Six fixing points per vehicle, 600 a year, hold sheet guards to the edges of upright frame plates 6 or 10 mm thick. At each point the plate offers a straight seat 34 long, with a notch 12 wide and 10 deep at its middle. The guard's inner face lies 10 mm off that seat. An M8 x 16 screw comes through the 2.5 mm guard and a 1.6 mm washer, in line with the notch. Brush and knocks press the guard toward the frame; mud and rain reach everything, and the guards come off for repairs.

A plate edge of 6 mm can't hold an M8 thread, so a small block is welded onto it. I cut it by laser from 10 mm S235, which fills the distance to the guard exactly.

It is 30 square, so it leaves 2 mm of the seat free at each end for the weld, and it gives the guard a broad face to lie on. The corners have 3 mm radii.

One M8 thread goes right through the middle, 10 mm deep, or 1.25 diameters. The screw reaches 11.9 mm past the guard, so every turn is used and the tip ends 2 mm inside the notch. The thread is cut after welding, when heat and spatter can no longer spoil it.

CAD program (CadQuery, mm):

```python
"""Guard lug."""

import cadquery as cq

LUG = 30
LUG_T = 10

result = (
    cq.Workplane("XY")
    .rect(LUG, LUG)
    .extrude(LUG_T)
    .edges("|Z")
    .fillet(3)
    .faces(">Z")
    .workplane()
    .hole(8)
)
```
